Please design the large gear that turns a drone's globe display at 180 rpm. It meshes with a 20-tooth brass pinion, module 0.8, 20 degree pressure angle, at 56 mm centres. The peak torque on the display is 1.1 N m. It runs dry, near electronics, and must stay in balance.

It sits on a shaft's 27.95 mm spigot, 5 mm high, against a flange with four M3 threads at 18 mm radius, one of them at 0 degrees. A slip ring above has a forked tab that must be driven round by a 3 mm pin at 27 mm radius and 45 degrees. Two 3 mm leads pass up through the gear at 31 mm radius, at -19.5 and 160.5 degrees. An optical fork round the rim counts the teeth and needs one index mark per turn at 43.5 mm radius and 0 degrees. We make ten a year.

The centres and the pinion fix the tooth count: 2 x 56 / 0.8 - 20 = 120 teeth, a 6:1 ratio and 97.6 mm over the tips.

At 1.1 N m the tooth force is 1.1 / 0.048 = 23 N. With 6 mm of width and a form factor of 0.45, the root stress is about 11 MPa. Acetal takes that, runs dry against brass and is light. The teeth are cut 0.08 mm thin for backlash.

The 28 mm bore centres the gear on the spigot, and four 3.4 mm holes take its bolts. Eight 14 mm windows at 32 mm radius pass the leads and save mass. They are evenly spaced, so they don't upset the balance. The slip ring's pin presses into a 2.95 mm hole that falls between two windows. A 2.5 mm hole is the index mark.

The blank is routed from plate with its bore and holes, then hobbed on that same bore, so the teeth run true to it.

The part in CadQuery (millimetres):

```python
"""Gear."""

import math
import cadquery as cq

M3_CLEAR = 3.4
DOWEL_D = 3
DOWEL_PLAY = 0.05
ARCS = 8
HUB_BOLT_R = 18
SPIGOT_D = 28
MODULE = 0.8
GEAR_TEETH = 120
BACKLASH = 0.08
GEAR_W = 6
GEAR_WINDOW_R = 32
GEAR_WINDOW_D = 14
INDEX_R = 43.5
INDEX_D = 2.5
SLIP_TAB_R = 27


def polar(r, angle):
    return r * math.cos(math.radians(angle)), r * math.sin(math.radians(angle))


def ring(r, count, start=0):
    return [polar(r, start + 360 / count * k) for k in range(count)]


def gear_outline(teeth):
    """Involute teeth of 20 degrees; the first points along +X."""
    pitch = MODULE * teeth / 2
    base, tip, root = pitch * math.cos(math.radians(20)), pitch + MODULE, pitch - 1.25 * MODULE
    involute = lambda r: math.sqrt(r * r / base ** 2 - 1) - math.acos(base / r)
    half = lambda r: math.degrees((math.pi * MODULE / 2 - BACKLASH) / 2 / pitch + involute(pitch) - involute(r))
    radii = [root + (tip - root) * k / 3 for k in range(4)]
    outline = cq.Workplane("XY").moveTo(*polar(root, -half(root)))
    for k in range(teeth):
        at = 360 / teeth * k
        rise, fall = [polar(r, at - half(r)) for r in radii], [polar(r, at + half(r)) for r in radii[::-1]]
        next_foot = polar(root, at + 360 / teeth - half(root))
        outline = (
            outline.spline(rise[1:], includeCurrent=True)
            .lineTo(*fall[0])
            .spline(fall[1:], includeCurrent=True)
            .lineTo(*next_foot)
        )
    return outline.close()


GEAR_WINDOWS = ring(GEAR_WINDOW_R, ARCS, 180 / ARCS)
SLIP_TAB_AZ, TAB_PIN_HOLE = 45, DOWEL_D - DOWEL_PLAY  # a pin, pressed into the gear, takes the slip ring's tab round

gear = (
    gear_outline(GEAR_TEETH)
    .pushPoints([(0, 0)])
    .circle(SPIGOT_D / 2)
    .pushPoints(GEAR_WINDOWS)
    .circle(GEAR_WINDOW_D / 2)
    .pushPoints(ring(HUB_BOLT_R, 4))
    .circle(M3_CLEAR / 2)
    .pushPoints([polar(SLIP_TAB_R, SLIP_TAB_AZ)])
    .circle(TAB_PIN_HOLE / 2)
    .pushPoints([(INDEX_R, 0)])
    .circle(INDEX_D / 2)
    .extrude(GEAR_W)
)

result = gear
```
